Water for a drone's spray lance arrives here from the hanging hose and is passed on to the line inside the lance. The piece also anchors the hose. Origin: on the lance's axis, at the middle of its rear clamp; x forward, z up; mm.

- Clamp: flat underside at z -14, 42 wide and 12 long. M4 screws from below, at y ±16, pass through this piece and the clamp.
- Inlet, facing down at z -68: swivel with an M14 x 1.5 stud, 12 long, and a bonded seal 22 across.
- Outlet, facing back: stud M8 x 1, 8 long, with a seal 13 across. Its return bend needs the port on z -46, its face at x -11.
- A partition stands 21 ahead.
- Pressure 200 bar; the hose pulls down with 16 N.
- Always wet; 120 a year.

Constant water at 200 bar, and threads that are undone for service, call for stainless steel; 303 machines well. One profile, milled on its side and 22 mm long, gives the whole outline. The ports are then drilled and tapped.

The body is 22 by 22, just enough for the inlet's seal. Round the M14 thread 4 mm of wall is left: 20 MPa × (11² + 7²)/(11² - 7²) = 47 MPa. A 5 mm bore leads up from the inlet to the outlet's port, which is 10 deep for the 8 mm stud. The body's top at z -38 gives the 13 mm seal a full face.

A flange 4 thick and 42 wide lies against the clamp. Between flange and body only a web 6 mm wide remains, since in use it carries little more than the hose; radii of 5.5 mm soften its corners. The web can't take the tightening of the swivel: about 40 N m would twist it with 40 000/(0.28 × 22 × 6²) = 180 MPa, and 303 yields in shear at about 120 MPa. So hold the body with a spanner across its 22 mm whenever the swivel is tightened or undone. The body keeps 1.5 mm clear of the screw heads, so a key reaches them from below.

The model, in CadQuery:

```python
"""Manifold."""

import cadquery as cq

SIDES = (1, -1)  # left, right
CAP_H = 14
CAP_SCREW_Y = 16
MANIFOLD_W, MANIFOLD_PORT, MANIFOLD_FOOT = 22, -46, -68
LINE_STUD = 8
SWIVEL_STUD = 12

half = [(21, -CAP_H), (21, -CAP_H - 4), (3, -CAP_H - 4), (3, MANIFOLD_PORT + 8), (MANIFOLD_W / 2, MANIFOLD_PORT + 8), (MANIFOLD_W / 2, MANIFOLD_FOOT)]
section = [(-y, z) for y, z in half] + half[::-1]

manifold = (
    cq.Workplane("YZ")
    .polyline(section)
    .close()
    .extrude(MANIFOLD_W / 2, both=True)
    .edges("|X")
    .edges(cq.selectors.BoxSelector((-1, -4, MANIFOLD_FOOT), (1, 4, 0)))
    .fillet(5.5)
)
manifold = (
    manifold.copyWorkplane(cq.Workplane("XY", origin=(0, 0, -CAP_H - 4)))
    .pushPoints([(0, s * CAP_SCREW_Y) for s in SIDES])
    .circle(4.5 / 2)
    .cutBlind(4)
)
inlet = cq.Workplane("XY", origin=(0, 0, MANIFOLD_FOOT))
manifold = (
    manifold.copyWorkplane(inlet)
    .circle(14 / 2)
    .cutBlind(SWIVEL_STUD + 3.5)  # M14 x 1.5 inlet
    .copyWorkplane(inlet)
    .circle(5 / 2)
    .cutBlind(MANIFOLD_PORT + 2.5 - MANIFOLD_FOOT)
    .copyWorkplane(cq.Workplane("YZ", origin=(-MANIFOLD_W / 2, 0, MANIFOLD_PORT)))
    .circle(8 / 2)
    .cutBlind(LINE_STUD + 2)  # M8 x 1 outlet
)

result = manifold
```
